Please design the bracket that holds a piezo focuser, with its microscope objective, on the front of a moving carriage plate. Together they weigh about 0.4 kg.

Take the optical axis and the face that the focuser seats against, from below, as datum.

- The plate's front face is upright, 33.5 mm behind the axis. It has M4 threads 12.5 mm each side of the axis, 15 and 38 mm above the datum.
- The focuser hangs on a flanged sleeve that turns in its roof. The sleeve's M25 x 0.75 male thread reaches 5 mm above the datum. It is tightened from above with a 17 mm hex key passed down the axis.
- A 3 mm pin on the focuser, 13 mm behind the axis and 15.5 mm to the far side (the left, seen from the front), stands 4 mm up and stops the focuser turning.
- Cable mounts on the plate begin 20.5 mm to the far side of the axis, 5 to 15 and 39 to 49 mm above the datum. Their ties, about 1 mm thick, come out of the side next to the bracket.

The bracket travels with the head in a clean room at 20 ±1 °C. Yearly need: 20.

An angle with a threaded shelf does this job: the focuser's sleeve screws up into the shelf, and the upright leg bolts to the plate. I mill it in one piece from 6061-T6, so no joint lies between shelf and leg, and anodise it.

It is 40 mm wide. That leaves 7.5 mm beside the M25 thread. A leg of the full width would end 0.5 mm from the cable mounts, which is 0.5 mm too little for the 1 mm ties, so its far side is set back 1.5 mm over its full height, to 18.5 mm from the axis. The ties then have 2 mm, and 1.9 mm of wall stays beside the screw heads' recesses. Put the ties through their mounts before the bracket goes on. The shelf is 8 mm thick, which takes all 5 mm of the focuser's thread and a blind pin hole 5.5 mm deep. The thread goes right through for the hex key, and the upright leg stays 11 mm behind its edge.

The leg is 10 mm thick and 44 mm high. Its lower screws sit 7 mm above the shelf, so a key reaches them from the front, and the heads are sunk 4.5 mm. The load is small: 4 N x 33.5 mm = 134 N·mm, which the two rows of screws, 23 mm apart, take as about 6 N.

CAD program (build123d, mm):

```python
"""Ring bracket."""

from build123d import *

DOWN = (0, 0, -1)
LEFT = (-1, 0, 0)
UNDER = (Align.CENTER, Align.CENTER, Align.MAX)
CUT, BOTH = Mode.SUBTRACT, (-1, 1)


def spots(out, points):
    """Mouths of holes, their z axes pointing out of the piece."""
    return [Plane(point, z_dir=out).location for point in points]


METRIC = {3: (0.5, 3.4, 6.2, 5.5, 2.5), 4: (0.7, 4.5, 8.2, 7, 3), 5: (0.8, 5.5, 10, 8.5, 4),
          6: (1, 6.6, 11, 10, 5), 8: (1.25, 9, 14, 13, 6)}
BEAM_X = 490
RAIL_SEAT = 1.5
RUNNER_H = 10
PLATE_T = 12
PLATE_X = BEAM_X + RAIL_SEAT - RUNNER_H - PLATE_T
LENS_X = 436
BRACKET_W, BRACKET_T, BRACKET_H, SHELF_T, SHELF_NOSE = 40, 10, 44, 8, 26
BRACKET_BACK = PLATE_X - LENS_X
BRACKET_HOLES = spots(LEFT, [(BRACKET_BACK - BRACKET_T, s * 12.5, z) for s in BOTH for z in (15, 38)])
TURRET_M = 25
ROOF_PIN = (13, 15.5)
TIE_ROOM = 1.5  # the leg's far side is set back for the cable mounts' ties


def block(x, y, z, mode=Mode.ADD):
    """A box between pairs of coordinates; a single size is centred."""
    (x0, x1), (y0, y1), (z0, z1) = [v if isinstance(v, tuple) else (-v / 2, v / 2) for v in (x, y, z)]
    with Locations((x0, y0, z0)):
        Box(x1 - x0, y1 - y0, z1 - z0, align=Align.MIN, mode=mode)


def holes(mouths, d, depth):
    with Locations(*mouths):
        Cylinder(d / 2, depth, align=UNDER, mode=CUT)


def screw_holes(mouths, m, depth, head=0):
    """Clearance holes, counterbored so deep for the head."""
    holes(mouths, METRIC[m][1], depth)
    if head:
        holes(mouths, METRIC[m][2], head)


with BuildPart() as bracket:
    block((-SHELF_NOSE, BRACKET_BACK), BRACKET_W, (0, SHELF_T))
    chamfer(bracket.edges().filter_by(Axis.Z).group_by(Axis.X)[0], 3)
    block((BRACKET_BACK - BRACKET_T, BRACKET_BACK), BRACKET_W, (0, BRACKET_H))
    block((BRACKET_BACK - BRACKET_T, BRACKET_BACK), (BRACKET_W / 2 - TIE_ROOM, BRACKET_W / 2), (0, BRACKET_H), CUT)
    holes([Pos(0, 0, SHELF_T)], TURRET_M, SHELF_T)
    screw_holes(BRACKET_HOLES, 4, BRACKET_T, 4.5)
    holes(spots(DOWN, [ROOF_PIN]), 3, 5.5)

result = bracket.part
```
